Please close the sloping front of the arm head on our mine clearer. The head has two 10 mm steel cheeks with 123 mm between their inner faces. Datum is the corner where the roof plate ends. From there the cheeks' edges run straight forward and down at 34 degrees for 107 mm to the tip.

When the arms and tool are put together or taken apart, a crane lifts here by one M16 eye bolt on the centre line of each head. Allow 7 kN an eye, pulling square to the slope. In work the eye is out and its place must be plugged. A weld nut M16 to DIN 929, 24 mm across flats and 13 mm high, has room underneath. Its 18.8 mm collar sits in the hole. The part meets thrown stones and wet soil. Each machine has two heads, and we build 60 machines a year.

The slope is straight, so this is a flat laser-cut plate of 10 mm S355, 123 mm wide to fit between the cheeks. Its top face lies flush with their edges, and it is welded to both.

It is 103 mm long. That leaves a 4 mm seam to the roof plate, so neither plate has to be trimmed to meet the other at the corner.

The eye decides the thickness. Take the plate as a beam resting on the two cheeks: 7 kN in the middle of 123 mm gives 215 N m. Across the hole, (103 - 19) x 10² / 6 leaves 1,400 mm³, so the stress is 154 MPa. The welded edges lower it further. At 6 mm the same sum gives over 400 MPa, more than S355 yields at.

A 19 mm hole lies on the centre line, 64 mm from the datum corner. The nut is welded under it and takes either the eye or a plain bolt as a plug. The nut's collar sets the hole's size: the usual 17.5 mm clearance hole for M16 is 1.3 mm too small for it.

The model, in CadQuery:

```python
"""Head nose.

Drawn from the arm's pivot, with X forward along the arm and Y up; the datum corner lies at X 1383, Y 8, and the head's centre line at Z 0.
"""

import math
import cadquery as cq

HEAVY = 10
NUT_HOLE = 19  # takes the 18.8 collar of the weld nut M16
INNER_ARM = (120, 180, 12, 1070)
HEAD_CROWN = [(1472, -52), (1383, 8)]
CROWN_SEAM = 4
HEAD_SHIM = 1.5  # the head goes onto the inner arm with this play a side; shims (0.5 to 2.5) then fill it under the bolts
HEAD_GAP = INNER_ARM[0] + 2 * HEAD_SHIM

tip, knee = HEAD_CROWN
dx, dy = knee[0] - tip[0], knee[1] - tip[1]
run = math.hypot(dx, dy)
length = run - CROWN_SEAM

# The plate's outer face: x runs from the tip to the knee, the normal points out of the head
CROWN_PLANE = cq.Plane(origin=(*tip, 0), xDir=(dx, dy, 0), normal=(dy, -dx, 0))

result = (
    cq.Workplane(CROWN_PLANE)
    .moveTo(length / 2, 0)
    .rect(length, HEAD_GAP)
    .moveTo(0.4 * run, 0)
    .circle(NUT_HOLE / 2)
    .extrude(-HEAVY)
)
```
